While the user holds this control against the mower's grip, the engine's brake stays off. On release it must swing clear, drawn back by the brake cable.

Datum: the middle of its pivot axis, with the mower level, x forward, z up. It pivots in the two side tubes of the handle, 22 mm outside and 1.5 mm thick, with 367 mm between their inner faces. Only the inner walls are drilled, to suit. The grip is a 22 mm tube across the mower, its centre at x 6, z 159, straight for 84 mm to each side.

The cable's sheath ends at x 145, z −100, beside the left tube. The brake wants at least 20 mm of pull, at about 50 N. The part is fitted by hand after the handle has been coated, and no loose fasteners are wanted here. Hands are often wet. 100,000 a year.

With no fasteners allowed, the part has to spring into its holes. So it is one piece of 7 mm wire, bent to a U. Each end reaches 19 mm into its tube, and the tube's far wall stops it after less than 1 mm of sideways play.

To fit it, the legs are squeezed 18 mm together. I estimate some 220 MPa in the cross bar, which leaves S235 no margin; S355 springs back.

At rest the bar leans forward of the grip, and a swing of 45° brings it against the tube, which is its stop. The cable hooks into a 2.5 mm hole in the left leg, 67 mm from the pivot. Over the swing the distance from there to the sheath grows from 217 to 241 mm, so the pull is 24 mm.

The legs step in from the tubes and the bends open from 8 to 50 mm radius toward the bar, so the hand meets no corner. It is bent, drilled and zinc plated.

CAD program (CadQuery, mm):

```python
"""Bail."""

import math
import cadquery as cq

DECK_Y = 177
TUBE = 22
TUBE_WALL = 1.5
PLATE = 3
LOWER_Y = DECK_Y + PLATE + TUBE_WALL
RIB_GAP = 0.5
UPPER_Y = LOWER_Y + TUBE / 2 + RIB_GAP + TUBE_WALL
BAIL_WIRE = 7
BAIL_BENDS = (8, 14, 30, 50)
BAIL_END = UPPER_Y + 8  # each end crosses its tube, whose far wall stops the bail sideways
BAIL_SIDE = [(0, BAIL_END, 0), (0, 177, 0), (-13, 168, 56), (34, 168, 82), (120, 120, 93)]  # about its pivot
BAIL_EYE, CABLE_EYE = 21.5, 2.5  # the hole for the brake cable's end, past the left leg's second bend


def both_sides(half):
    return [(x, -y, z) for x, y, z in half] + half[::-1]


BAIL_PATH = both_sides(BAIL_SIDE)


def bent(path, radii, d):
    """Wire along a path, with a bend radius for each inner point."""
    path = [cq.Vector(*p) for p in path]
    edges = []
    start = path[0]
    for before, corner, after, radius in zip(path, path[1:], path[2:], radii):
        along = (corner - before).normalized()
        onward = (after - corner).normalized()
        setback = radius * math.tan(along.getAngle(onward) / 2)
        bend_start = corner - along * setback
        bend_end = corner + onward * setback
        edges.append(cq.Edge.makeLine(start, bend_start))
        edges.append(cq.Edge.makeTangentArc(bend_start, along, bend_end))
        start = bend_end
    edges.append(cq.Edge.makeLine(start, path[-1]))
    return (
        cq.Workplane(cq.Plane(origin=path[0], normal=path[1] - path[0]))
        .circle(d / 2)
        .sweep(cq.Wire.assembleEdges(edges), transition="transformed")
    )


def bail_eye():
    knee, next_knee = (cq.Vector(*p) for p in BAIL_SIDE[2:4])
    return knee + (next_knee - knee).normalized() * BAIL_EYE


eye = cq.Workplane("XZ", origin=bail_eye().toTuple()).circle(CABLE_EYE / 2).extrude(BAIL_WIRE, both=True)

result = bent(BAIL_PATH, BAIL_BENDS + BAIL_BENDS[::-1], BAIL_WIRE).cut(eye)
```
